Four of these stand under a 6 kg benchtop centrifuge, 12,000 a year, and must grip a smooth bench so that the machine does not creep when staff forget a tube. Each hangs from a flat steel floor by an M4 screw that comes down through it and reaches 5.1 mm below its underside; the bench lies 20 mm below that face, since studs hang down 8 mm there and cooling air enters, and the nearest side of the machine is 31 mm from the screw. A foot carries 59 N / 4 = 15 N and its share of the shaking, estimated at 3 N in all at 4,000 rpm, and is wiped with 70% ethanol.

At full speed a plain pad would do: with 15 N pressing it down and a friction of about 0.5 on a dry bench, it grips with 7.5 N, ten times the foot's share of the shaking, 3 N / 4 = 0.75 N. The foot is a suction cup for what that sum leaves out: a bench still wet from wiping, and the run-up, when the drive passes the resonance of its rubber mounts near 400 rpm and can shake harder. It is compression moulded in NBR round a brass insert with a blind M4 thread.

The cup is 48 mm across, which leaves 7 mm to the machine's side, and 6.5 mm deep. Its conical skirt thins from about 4 mm at the neck to under 3 mm near the lip, so the lip can bend flat on the bench while the neck stays stiff. The whole foot is 20 mm high, as the studs and the air need.

The neck is 26.5 mm thick and encloses the insert to a depth of 8 mm. The insert's hexagon, 10 mm across its flats, cannot turn when the screw is tightened, and rubber fills its waist, so it cannot pull out. Below it 5.5 mm of solid rubber keeps the cup airtight.

The model, in build123d:

```python
"""Foot."""

from build123d import *

BASE_Z = 20
FOOT_D, NECK_D, CONE_H = 48, 26.5, 9.5
DOWN = (Align.CENTER, Align.CENTER, Align.MAX)
CUT = Mode.SUBTRACT


def turned(*profile, rounds=()):
    """A solid of revolution from (radius, z) corners; rounds lists (corner number, radius)."""
    with BuildPart() as body:
        with BuildSketch(Plane.XZ) as section:
            Polygon(*profile, align=None)
            for k, radius in rounds:
                fillet(section.vertices().sort_by_distance((*profile[k], 0))[0], radius)
        revolve(axis=Axis.Z)
    return body.part


def make_foot_insert(solid=False):
    with BuildPart() as insert:
        with BuildSketch(Plane.XY, Plane.XY.offset(-5.5)):
            RegularPolygon(5, 6, major_radius=False)
        extrude(amount=-2.5)
        Cylinder(3.2, 7, align=DOWN)
        if not solid:
            Cylinder(2, 6, align=DOWN, mode=CUT)
    return insert.part


rim, neck = FOOT_D / 2, NECK_D / 2
with BuildPart() as foot:
    with Locations((0, 0, -BASE_Z)):
        add(turned((0, BASE_Z), (neck, BASE_Z), (neck, CONE_H), (rim, 1.5), (rim, 0), (rim - 2.5, 0), (neck - 3, CONE_H - 3), (0, CONE_H - 3), rounds=[(2, 0.8), (3, 1), (6, 6)]))
    add(make_foot_insert(solid=True), mode=CUT)

result = foot.part
```
